Design the painted upper cover of a mobile robot's base. 60 a year; its tooling may cost EUR 3,000.

Datum: on the floor, midway between the drive wheels; y to the rear, z up.

- Wheels: 165 mm across and 45 wide, centred at x ±165.5, z 82.5. Keep 5 mm off them.
- A sliding bumper below ends at z 83. In plan it is 410 wide, tapers from y 65 to 324 at y 235, and has its front at y -153; its corners are rounded to 45 mm, and the bends at y 65 to 200. The cover continues its sides and rear. A knock pushes the bumper up to 10 mm to the rear, and its front must still lead the cover's.
- Four supports are glued under the cover at z 135: at (±78, -94) and (±138, 161).
- A scanner housing stands on top, held from below by M4 screws at (±53, 42) and (±53, 106).
- A mast and leads pass through 84 x 52 mm, centred at y 76.
- Boards are serviced through 256 x 82 mm, centred at y 161, under a lid with M4 screws at (±138, 143) and (±138, 179).
- An 8 mm charge socket sits at the rear, at z 100.
- The cover carries little: the housing with its scanner, the lid and the socket.

A part over 400 mm wide at 60 a year, with EUR 3,000 for tooling, points to vacuum forming. Painted ABS, left 3 mm thick, carries the light housing, and the four supports can be glued to it.

The deck lies at z 138, so its underside meets the supports. The wheels reach z 165, so each gets a barrel-shaped hump of 115 mm radius. Its axis sits 14 mm ahead of the wheel's and 18.5 lower, and the tyre still clears the inside by 112 - 82.5 - 23.2 = 6.3 mm.

Forming sets the rest. The walls have 3° of draft so the cover leaves its raised tool, and generous radii, 24 mm along the top edges, keep the sheet from thinning at corners. The rim is trimmed at z 85, which leaves the bumper 2 mm to slide under. The cover's front stands at y -135, 18 mm behind the bumper's, so the bumper still leads by 18 - 10 = 8 mm at the end of its stroke. The deck's openings and screw holes are routed after forming, and the socket's hole is drilled square to the leaning rear wall.

CAD program (CadQuery, mm):

```python
"""Base cover."""

from math import radians, sqrt, tan
import cadquery as cq

SIDES = (1, -1)
CLEAR = {2: 2.4, 2.5: 2.9, 3: 3.4, 4: 4.5, 5: 5.5, 6: 6.6, 8: 8.4}  # ISO 273 clearance holes
BASE_HALF, BASE_FRONT, BASE_CORNER = 205, -135, 45
BASE_REAR, TAIL_HALF, TAIL_FROM, TAIL_BLEND = 235, 162, 65, 200  # the tail narrows behind the wheels
DRAFT = 3
COVER_RIM, DECK, COVER_EDGE, COVER_WALL = 85, 138, 24, 3.0
HUMP_Y, HUMP_Z, HUMP_R = -14, 64, 115  # a barrel over each wheel
HUMP_X, HUMP_FLANK, HUMP_SHOULDER, HUMP_BLEND = 142, 65, 30, 24
DECK_HOLE = (84, 52)  # for mast and cables
HATCH_OPENING = (256, 82)
HATCH_Y = 161
HATCH_BOLTS = (276, 36)
MAST_Y = 70
PEDESTAL_BOLTS = [(s * 53, y) for y in (42, 106) for s in SIDES]
JACK_Z = 100
JACK_HOLE = 8.2
ON_BASE = (True, True, False)


def grid(size, at=(0, 0)):
    """The four corners of a rectangular hole pattern."""
    return [(at[0] + s * size[0] / 2, at[1] + t * size[1] / 2) for t in SIDES for s in SIDES]


def both_halves(points):
    return [*points, *[(-x, y) for x, y in reversed(points)]]


def base_plan(z, inset):
    points = both_halves([(BASE_HALF, BASE_FRONT), (BASE_HALF, TAIL_FROM), (TAIL_HALF, BASE_REAR)])
    outline = cq.Wire.makePolygon([(x, y, z) for x, y in points], close=True)
    outline = outline.fillet2D(TAIL_BLEND, [v for v in outline.Vertices() if abs(v.Center().y - TAIL_FROM) < 1])
    corners = [v for v in outline.Vertices() if min(abs(v.Center().y - y) for y in (BASE_FRONT, BASE_REAR)) < 1]
    outline = outline.fillet2D(BASE_CORNER, corners)
    return cq.Workplane(obj=outline).toPending().offset2D(-inset)


def lean(height):
    return height * tan(radians(DRAFT))


def cover_body(inset=0, below=20):
    """Deck and wheel humps, so far inside the skin, and run on below the rim."""
    crest, reach = HUMP_Y + HUMP_R - inset, BASE_HALF + 40
    knee = HUMP_X + inset * tan(radians(22.5))
    run = (HUMP_SHOULDER - inset) * tan(radians(22.5))  # from the knee to each end of its arc
    hump = (
        cq.Workplane("XY", origin=(0, 0, HUMP_Z))
        .moveTo(knee - HUMP_FLANK, HUMP_Y)
        .lineTo(reach, HUMP_Y)
        .lineTo(reach, crest)
        .lineTo(knee + run, crest)
        .tangentArcPoint((knee - run / sqrt(2), crest - run / sqrt(2)), relative=False)
        .lineTo(knee - HUMP_FLANK, crest - HUMP_FLANK)
        .close()
        .revolve(360, (0, HUMP_Y), (1, HUMP_Y))
    )
    body = (
        cq.Workplane("XY", origin=(0, 0, -HUMP_R))
        .box(2 * reach, 600, HUMP_R + DECK - inset, centered=ON_BASE)
        .union(hump)
        .union(hump.mirror("YZ"))
    )
    body = (
        body.faces("|Z")
        .faces(">Z")
        .edges()
        .filter(lambda e: abs(e.Center().y) < 250 and abs(e.Center().x) < reach - 1)
        .fillet(HUMP_BLEND + inset)
    )
    body = body.intersect(base_plan(COVER_RIM - below, inset - lean(below)).extrude(150, taper=DRAFT))
    return (
        body.faces()
        .filter(lambda f: f.BoundingBox().zmin < COVER_RIM - 1 and f.BoundingBox().zmax > COVER_RIM)
        .edges()
        .filter(lambda e: e.BoundingBox().zmin > COVER_RIM)
        .fillet(COVER_EDGE - inset)
    )


JACK = cq.Plane(
    origin=(0, BASE_REAR - lean(JACK_Z - COVER_RIM), JACK_Z), xDir=(1, 0, 0), normal=(0, 1, lean(1))
)

HATCH_HOLES = grid(HATCH_BOLTS, (0, HATCH_Y))


def opening(size, y, corner):
    """A cutter for a rounded opening through the deck."""
    return (
        cq.Workplane("XY", origin=(0, y, DECK - 10))
        .box(*size, 10, centered=ON_BASE)
        .edges("|Z")
        .fillet(corner)
    )


def make_base_cover():
    below_rim = cq.Workplane("XY").box(600, 600, COVER_RIM, centered=ON_BASE)
    bolts = (
        cq.Workplane("XY", origin=(0, 0, DECK))
        .pushPoints(PEDESTAL_BOLTS + HATCH_HOLES)
        .circle(CLEAR[4] / 2)
        .extrude(-10)
    )
    jack = cq.Workplane(JACK).circle(JACK_HOLE / 2).extrude(6, both=True)
    return (
        cover_body()
        .cut(cover_body(COVER_WALL))
        .cut(below_rim)
        .cut(opening(DECK_HOLE, MAST_Y + 6, 8))
        .cut(opening(HATCH_OPENING, HATCH_Y, 10))
        .cut(bolts)
        .cut(jack)
    )


result = make_base_cover()
```
